A server power supply locks into its bay by a catch that springs out through the right wall. This part carries the catch and a thumb pad, and returns both. Coordinates: x from the module's middle, y back from its face, z from its underside.

- Wall: inner face at x 67, with M3 screws at y 95, z 52 and 82.
- Catch: two 3 mm pegs at y 20, z 85 and 91; its base lies at x 65.5.
- Pad: its posts end at y 8 and take screws at x 52, z 46 (M3) and x 53.8, z 83 (2.9 mm).
- The thumb pushes left at about y -12, with 10 to 25 N at the end of the stroke. The pad's stops allow 4.9 mm, measured at y 6.
- Free room, also when pushed: z 37 to 105, and x 42 to 67 back to y 33. Behind that a heat sink at mains voltage reaches x 56, and from y 97 a choke reaches x 61.
- Warm air at up to 50 °C, no lubrication.
- 60,000 needed a year.

One strip can be hinge, guide and return spring, so nothing slides and nothing needs grease. I take stainless 301, 0.8 mm thick and 56 mm wide, from a progressive die. The width spans both pad fixings and resists twist.

The strip lies on the wall back from y 84. There a 15° jog sets the blade 1.5 mm off the wall, so the pad's stop sets the rest position and not the wall. The front end bends across at y 8 to meet the posts. Pushed, the blade keeps 6 mm from the heat sink. Bend radii are 3.2 mm, four times the thickness, and the bends run across the grain.

With 89 mm from the wall screws to the stop and 107 mm to the thumb, 4.9 mm of travel alone takes about 7 N. That is some 3 N short of the 10 N needed, so the strip gets a preload. The die forms the jog's front bend alone, at y 78, to 19° after springback instead of 15°, and the free front end stands 5 mm further out. At 0.66 mm per newton the stroke then ends at (5 + 4.9) / 0.66 = 15 N, and a degree more or less in the bend shifts that by 2 N.

The program draws the strip at rest, held back by the pad's stop. It leaves out a bow of some 0.4 mm toward the wall, for which the blade has 1.5 mm. Until the pad is on, the strip leans on the wall, so the catch is pressed in by some 1.5 mm while the pad is screwed to it.
 Even at 25 N the section through the two wall screws' holes sees 6 x 25 x 107 / (49.2 x 0.8²) = 510 MPa, which spring-hard 301 bears.

The part in CadQuery (millimetres):

```python
"""Latch spring, drawn as it sits at rest in the module, not free.

Free, the jog's front bend has 19 degrees, 4 more than JOG_ANGLE, and the front end stands 5 mm further out.

x and y are the module's; z = 0 is the strip's middle, 67 mm above the module's underside.
"""

import math
import cadquery as cq

W = 136
T = 1  # sheet
IN = W / 2 - T  # inside of the cover's sides
CLEAR = 3.4
POST_X = 53.8
POSTS = (46, 83)
PAD_SCREW_X = 52
LEAF_T, LEAF_R, LEAF_W, LEAF_Z, LEAF_Y, LEAF_END = 0.8, 3.2, 56, 67, 8, 107
JOG, JOG_Y, JOG_ANGLE = 1.5, 84, 15
LEAF_X = IN - LEAF_T / 2 - JOG
LEAF_SCREWS = [(95, LEAF_Z + s * 15) for s in (-1, 1)]
CATCH_Y = 16
CATCH_Z = 88
PEG_Y = 4
PEG_PITCH = 6
PEG_D = 3

root, run, y = LEAF_X + JOG, JOG / math.tan(math.radians(JOG_ANGLE)), LEAF_Y + LEAF_T / 2
half = LEAF_T / 2
miter = half * math.tan(math.radians(JOG_ANGLE / 2))
tip = PAD_SCREW_X - 4.5

# corners of the two skins of the sheet, from the root to the tip, with their bend radii
outside = [
    (root + half, JOG_Y - miter, LEAF_R + LEAF_T),
    (LEAF_X + half, JOG_Y - run - miter, LEAF_R),
    (LEAF_X + half, y - half, LEAF_R + LEAF_T),
]
inside = [
    (root - half, JOG_Y + miter, LEAF_R),
    (LEAF_X - half, JOG_Y - run + miter, LEAF_R + LEAF_T),
    (LEAF_X - half, y + half, LEAF_R),
]

leaf = (
    cq.Workplane("XY", origin=(0, 0, -LEAF_W / 2))
    .polyline(
        [(root + half, LEAF_END)]
        + [(px, py) for px, py, _ in outside]
        + [(tip, y - half), (tip, y + half)]
        + [(px, py) for px, py, _ in reversed(inside)]
        + [(root - half, LEAF_END)]
    )
    .close()
    .extrude(LEAF_W)
)
for px, py, radius in outside + inside:
    leaf = leaf.edges(cq.selectors.NearestToPointSelector((px, py, 0))).fillet(radius)

screw_holes = (
    cq.Workplane("YZ", origin=(root, 0, 0))
    .pushPoints([(sy, sz - LEAF_Z) for sy, sz in LEAF_SCREWS])
    .circle(CLEAR / 2)
    .extrude(LEAF_T, both=True)
)
post_holes = (
    cq.Workplane("XZ", origin=(0, y, 0))
    .pushPoints([(x, z - LEAF_Z) for x, z in zip((PAD_SCREW_X, POST_X), POSTS)])
    .circle(CLEAR / 2)
    .extrude(LEAF_T, both=True)
)
peg_holes = (
    cq.Workplane("YZ", origin=(LEAF_X, 0, 0))
    .pushPoints([(CATCH_Y + PEG_Y, CATCH_Z - LEAF_Z + s * PEG_PITCH / 2) for s in (-1, 1)])
    .circle(PEG_D / 2 + 0.05)
    .extrude(LEAF_T, both=True)
)

result = leaf.cut(screw_holes).cut(post_holes).cut(peg_holes)
```
